Behind the chest of a toy robot two shoulder straps end in the air. This piece ties them to each other and down to a strap that crosses the robot's back.

- Datum: midway between the shoulder straps' holes, at mid-thickness of this piece. The holes are 15 mm left and right, for 8.2 mm push-in rivets that run fore and aft and grip 7 mm in all, of which the strap takes 3.5 mm.
- The cross strap's 8 mm bolt is on the centre line, and crosses the mid-thickness of this piece 41.3 mm below and 13.1 mm ahead. The seat, 1.75 mm under that point, faces up and falls 18 degrees toward the front.
- Each shoulder strap pushes up or down with up to 3 N as an arm is turned.
- A five-year-old fits it, and small errors in the straps must not matter.

Annual quantity: 100,000.

The lower seat is nearly square to the upper one, so the piece hangs upright and curls forward at its foot by 72 degrees. Moulded flat in TPE and bent by the bolt, it needs only a two-plate tool, and it gives a little where the straps are not quite in place. The bend has an 8 mm radius; along the flat piece the lower hole is 31.2 + 10.0 + 8.0 = 49.2 mm from the upper pair.

It is 52 mm wide at the top, to hold both rivets, and narrows to 22 mm at the foot, where there is one bolt. The narrow foot is also easier to bend.

Rings round the holes are 3.5 mm thick, which with the strap makes the rivet's 7 mm. A border of the same thickness stiffens the edge against the straps' 3 N, and the web between is 2 mm. All corners are rounded by 4 to 8 mm.

The part in CadQuery (millimetres):

```python
"""Back plate. Its origin is the datum; x runs down and z to the rear."""

from math import asin, atan2, copysign, cos, degrees, radians, sin
import cadquery as cq

PITCH = 15
HOLE_D = 8.5
WEB = 2
RIB_H = 1.5
DEPTH = WEB + RIB_H
BELLY_DROP = 26
RIM_D = 42
SOFT_T, SOFT_WEB, BORDER, EYELET_D, LAND_D, MOAT_W = 3.5, 2, 2, 17, 12.5, 1
SQUEEZE = 0.03  # how far a soft face is pressed in where it is bolted against a rigid piece
PANEL_CORNER = 4
PANEL_NOSE = 8
LEG_HOLES = 4 * PITCH
HIP_STRAP_HOLES, HIP_STRAP_FLAT, HIP_STRAP_R = 70, 8, 15
HIP_STRAP_FALL, HIP_STRAP_IN, HIP_STRAP_TWIST = 1.5, 12, 30
BAND_HOLES = 69
BAND_TOP_RUN = 26
BAND_KNEE_R = 30
BAND_TOP_SLOPE = 71.5
CROSS_HOLES, CROSS_R = 8 * PITCH, 12
BACK_HALF, BACK_FOOT_HALF, BACK_MARGIN, BACK_FOOT_RUN, BACK_R = 26, 11, 10, 8, 8
CHEST_X = PITCH
AXLE_Z = RIM_D / 2
SHIN_Z = AXLE_Z + 2 * PITCH
THIGH_Z = SHIN_Z + LEG_HOLES
PELVIS_Z = THIGH_Z + PITCH
WAIST_Z = PELVIS_Z + DEPTH
BELLY_Z = WAIST_Z + PITCH + BELLY_DROP
CHEST_Z = BELLY_Z + 4 * PITCH


def pos(x, y, z):
    return cq.Location((x, y, z))


def rot_x(angle):
    return cq.Location((0, 0, 0), (1, 0, 0), angle)


def rot_y(angle):
    return cq.Location((0, 0, 0), (0, 1, 0), angle)


def arc_length(radius, angle):
    return radius * radians(abs(angle))


def along(bend, x):
    """The place of the flat panel's point x, past the bend, on the middle of its thickness.
    A bend is (x where it starts, radius, degrees); it curls toward -z, away from x = 0."""
    start, radius, angle = bend
    way = copysign(1, start)
    end = start + way * arc_length(radius, angle)
    return pos(start, 0, -radius) * rot_y(way * angle) * pos(x - end, 0, radius)


TWIST_HALF = (HIP_STRAP_HOLES - arc_length(HIP_STRAP_R, HIP_STRAP_IN)) / 2 - HIP_STRAP_FLAT
HIP_STRAP_BEND = (-TWIST_HALF, HIP_STRAP_R, HIP_STRAP_IN)

# The front and the rear hole in the strap's own coordinates.
HIP_STRAP_FRONT = rot_x(-HIP_STRAP_TWIST / 2) * along(HIP_STRAP_BEND, TWIST_HALF + HIP_STRAP_FLAT - HIP_STRAP_HOLES)
HIP_STRAP_REAR = rot_x(HIP_STRAP_TWIST / 2) * pos(TWIST_HALF + HIP_STRAP_FLAT, 0, 0)

HIP_STRAP_X = 3 * PITCH - DEPTH - SOFT_T / 2 + SQUEEZE
HIP_STRAP = (
    pos(HIP_STRAP_X, 0, PELVIS_Z + PITCH)
    * rot_x(-HIP_STRAP_FALL)
    * cq.Location(cq.Plane.named("YZ"))
    * HIP_STRAP_FRONT.inverse
)
BAND_SEAT = cq.Plane(HIP_STRAP * HIP_STRAP_REAR * pos(0, 0, -SOFT_T))
HOOP_LEAN, BAND_SLOPE = degrees(atan2(BAND_SEAT.zDir.y, -BAND_SEAT.zDir.z)), degrees(asin(BAND_SEAT.zDir.x))
HOOP = pos(0, BAND_SEAT.origin.y, BAND_SEAT.origin.z) * rot_x(HOOP_LEAN)
BAND = HOOP * pos(BAND_SEAT.origin.x, 0, 0) * rot_y(-BAND_SLOPE) * rot_x(180)

# From its lower bolt a back band runs up over a knee.
BAND_KNEE = BAND_TOP_SLOPE - BAND_SLOPE
BAND_BEND = (BAND_HOLES - BAND_TOP_RUN - arc_length(BAND_KNEE_R, BAND_KNEE), BAND_KNEE_R, BAND_KNEE)
BAND_TOP = BAND * along(BAND_BEND, BAND_HOLES)


def cross_place():
    """The cross strap hangs between the back bands' upper holes: the place of its middle."""
    x, _, z = (HOOP.inverse * BAND_TOP * pos(0, 0, -SOFT_T)).toTuple()[0]
    s, c, arc = sin(radians(BAND_TOP_SLOPE)), cos(radians(BAND_TOP_SLOPE)), arc_length(CROSS_R, BAND_TOP_SLOPE)
    run = (CROSS_HOLES / 2 - arc + CROSS_R * s - x) / (1 - c)
    return HOOP * pos(0, 0, z - run * s - CROSS_R * (1 - c))


CROSS = cross_place()


def back_plate_run():
    """The back plate hangs from the shoulder straps and curls forward on to the cross strap: its bend, and the length between its holes."""
    foot_z = (CROSS * pos(0, 0, SOFT_T)).toTuple()[0][2]
    s, c = sin(radians(HOOP_LEAN)), cos(radians(HOOP_LEAN))
    upright = CHEST_Z - foot_z - BACK_FOOT_RUN * s - BACK_R * c
    return (upright, BACK_R, 90 - HOOP_LEAN), upright + arc_length(BACK_R, 90 - HOOP_LEAN) + BACK_FOOT_RUN


BACK_BEND, BACK_HOLES = back_plate_run()

half = [(-BACK_MARGIN, BACK_HALF), (BACK_MARGIN, BACK_HALF), (BACK_HOLES + BACK_MARGIN, BACK_FOOT_HALF)]
holes = [(0, -CHEST_X), (0, CHEST_X), (BACK_HOLES, 0)]

outline = (
    cq.Workplane("XY")
    .polyline([(x, -y) for x, y in half] + half[::-1])
    .close()
    .extrude(SOFT_T)
    .edges("|Z and (not (<X or >X))")
    .fillet(PANEL_NOSE)
    .edges("|Z and (<X or >X)")
    .fillet(PANEL_CORNER)
    .faces("<Z")
    .wires()
    .val()
)


def plate(inset, thickness):
    """The flat outline, drawn in by the inset."""
    wire = cq.Workplane("XY").add(outline).toPending()
    if inset:
        wire = wire.offset2D(-inset)
    return wire.extrude(thickness / 2, both=True)


def eyelets(diameter):
    return cq.Workplane("XY").pushPoints(holes).circle(diameter / 2).extrude(SOFT_T / 2, both=True)


# A thin web with a raised border and raised eyelets on both faces. A moat rings each hole's land.
raised = (
    plate(0, SOFT_T)
    .cut(plate(BORDER, SOFT_T))
    .union(eyelets(EYELET_D))
    .cut(eyelets(LAND_D + 2 * MOAT_W))
    .union(eyelets(LAND_D))
    .cut(eyelets(HOLE_D))
)
web = plate(BORDER / 2, SOFT_WEB).cut(eyelets(HOLE_D + BORDER))


def stretch(flat, x0, x1):
    """The part of a flat layer between x0 and x1."""
    return flat.intersect(
        cq.Workplane("XY").box(x1 - x0, 400, 4 * SOFT_T, centered=(False, True, True)).translate((x0, 0, 0))
    )


def curled(face, middle, radius, thickness):
    """A flat face laid round the y axis, its x = middle on top, as a solid of that thickness."""
    inner = radius - thickness / 2

    def lay(p):
        return cq.Vector(inner * sin((p.x - middle) / radius), p.y, 0)

    edges = []
    for edge in face.outerWire().Edges():
        a, b = edge.startPoint(), edge.endPoint()
        if edge.geomType() == "LINE" and abs(a.x - b.x) < 1e-6:
            edges.append(cq.Edge.makeLine(lay(a), lay(b)))
        else:
            edges.append(cq.Edge.makeSpline([lay(p) for p in edge.positions([k / 12 for k in range(13)])]))

    prism = cq.Solid.extrudeLinear(cq.Wire.assembleEdges(edges), [], cq.Vector(0, 0, 2 * radius))
    tube = cq.Workplane("XZ", origin=(0, 200, 0)).circle(inner).extrude(400).faces("%CYLINDER").val()
    skins = tube.intersect(prism).Faces()
    return [skin.thicken(thickness if skin.normalAt().z > 0 else -thickness) for skin in skins]


def flexed(flat, thickness):
    """A flat layer bent: the upright, the curl and the foot."""
    start, radius, angle = BACK_BEND
    end = start + arc_length(radius, angle)
    solids = stretch(flat, -100, start).solids().vals()
    crown = pos(start, 0, -radius) * rot_y(angle / 2)
    for face in stretch(flat, start, end).faces("<Z").vals():
        solids += [s.moved(crown) for s in curled(face, (start + end) / 2, radius, thickness)]
    solids += [s.moved(along(BACK_BEND, 0)) for s in stretch(flat, end, end + 100).solids().vals()]
    return solids


solids = flexed(web, SOFT_WEB) + flexed(raised, SOFT_T)

result = cq.Workplane(obj=solids[0].fuse(*solids[1:]).clean())
```
